Tyre for the free front wheels of a robotic lawn mower; 8,000 are needed each year.

Sizes in mm, measured from the tread's middle along the axle, outward positive:
- The rim's seat has a radius of 27.0 at the inner end and 27.3 at the outer, from −11.5 to 11.5.
- Behind it is a bead of radius 28.2, out to −13.5. In front is a flange of radius 32.5, out to 14.
- The axle runs 39 above the lawn.
- The wheel swivels about a vertical line 25 ahead of its axle, many times an hour. The bent rod that carries it is 8 thick and comes down that line. Its centre turns inward 82 above the lawn, slants over the tyre's inner shoulder to 28 from the tread's middle, 69 above the lawn, and runs down and back from there to the axle. Beside the tyre the rod thus passes 24 from the tread's middle.
- It carries up to 40 N.

It must go on by hand from the back, without adhesive, and stay on when dragged sideways. It works in wet grass, on paving edges and in sun.

With the rim at 27 mm and the axle 39 mm up, the tyre is a ring of rubber some 12 mm deep. That's enough to cushion paving edges without air. Natural rubber stretches well and resists tearing, and it's pressed in a mould. Unprotected it cracks in sun and ozone, the more so as it stays stretched on the rim, so the compound needs carbon black, wax and an antiozonant.

The bore is 0.6 mm smaller in radius than the seat, a stretch of about 2 %, which grips without adhesive. To pass the bead it has to open from 26.4 to 28.2 mm, 7 %, which hands can manage. Recesses at both ends fit round bead and flange, and these hold it against sideways drag.

The tread is 28 mm wide and crowned: full radius in the middle, about 2 mm less toward the edges, with rounded shoulders. On firm ground it therefore touches on a narrow strip and scrubs less when the caster swings round. The width leaves 10 mm to the rod beside it. The closest place is above the inner shoulder, where the rod slants across: about 3.5 mm, so the tyre can't grow much in radius or lose its rounded shoulder there. Each shoulder has 16 sipes 1.2 mm wide, staggered from side to side.

CAD program (CadQuery, mm):

```python
"""Caster tyre."""

import math
import cadquery as cq

RIM_FLANGE = 2.5
CASTER_R = 39
CASTER_W = 28
CASTER_SIPES = 16
CASTER_FACE_R = 32.5
CASTER_RIM_R = 27.3
CASTER_BEAD_R, CASTER_BEAD_W = 28.2, 2  # keeps the tyre on
CASTER_BACK = 0.5 - CASTER_W / 2  # the hub's inner face, along the axle


def section(corners):
    """A closed profile to revolve about z, from (radius, z) or (radius, z, corner radius); the first corner is sharp."""
    points = [cq.Vector(*c[:2]) for c in corners]
    profile = cq.Workplane("XZ").moveTo(points[0].x, points[0].y)
    for k in range(1, len(corners)):
        point = points[k]
        if len(corners[k]) == 2:
            profile = profile.lineTo(point.x, point.y)
            continue
        radius = corners[k][2]
        before = (point - points[k - 1]).normalized()
        after = (points[(k + 1) % len(points)] - point).normalized()
        half = before.getAngle(after) / 2
        reach, bulge = radius * math.tan(half), radius * (1 / math.cos(half) - 1)
        start, end = point - before * reach, point + after * reach
        middle = point + (after - before).normalized() * bulge
        profile = profile.lineTo(start.x, start.y).threePointArc((middle.x, middle.y), (end.x, end.y))
    return profile.close()


out, bead, grip = CASTER_W / 2, CASTER_BACK + CASTER_BEAD_W, 0.6  # it is stretched over the rim
tyre = section([
    (CASTER_RIM_R - 0.3 - grip, bead),
    (CASTER_BEAD_R + 0.2, bead),
    (CASTER_BEAD_R + 0.3, -out),
    (CASTER_R - 1.8, -out, 7),
    (CASTER_R + 0.4, 0, 35),
    (CASTER_R - 1.8, out - 0.3, 3.5),
    (CASTER_FACE_R + 0.2, out - 0.3),
    (CASTER_FACE_R + 0.2, out - RIM_FLANGE),
    (CASTER_RIM_R - grip, out - RIM_FLANGE),
]).revolve(360, (0, 0, 0), (0, 1, 0))

# Sipes in both shoulders, staggered
for way in (1, -1):
    sipe = section([
        (CASTER_R + 0.3, way * 1),
        (CASTER_R - 3.6, way * (out - 2.5)),
        (CASTER_R - 3.6, way * (out + 1)),
        (CASTER_R + 1, way * (out + 1)),
    ]).extrude(0.6, both=True)
    for k in range(CASTER_SIPES):
        tyre = tyre.cut(sipe.rotate((0, 0, 0), (0, 0, 1), (k + way / 4) * 360 / CASTER_SIPES))

result = tyre
```
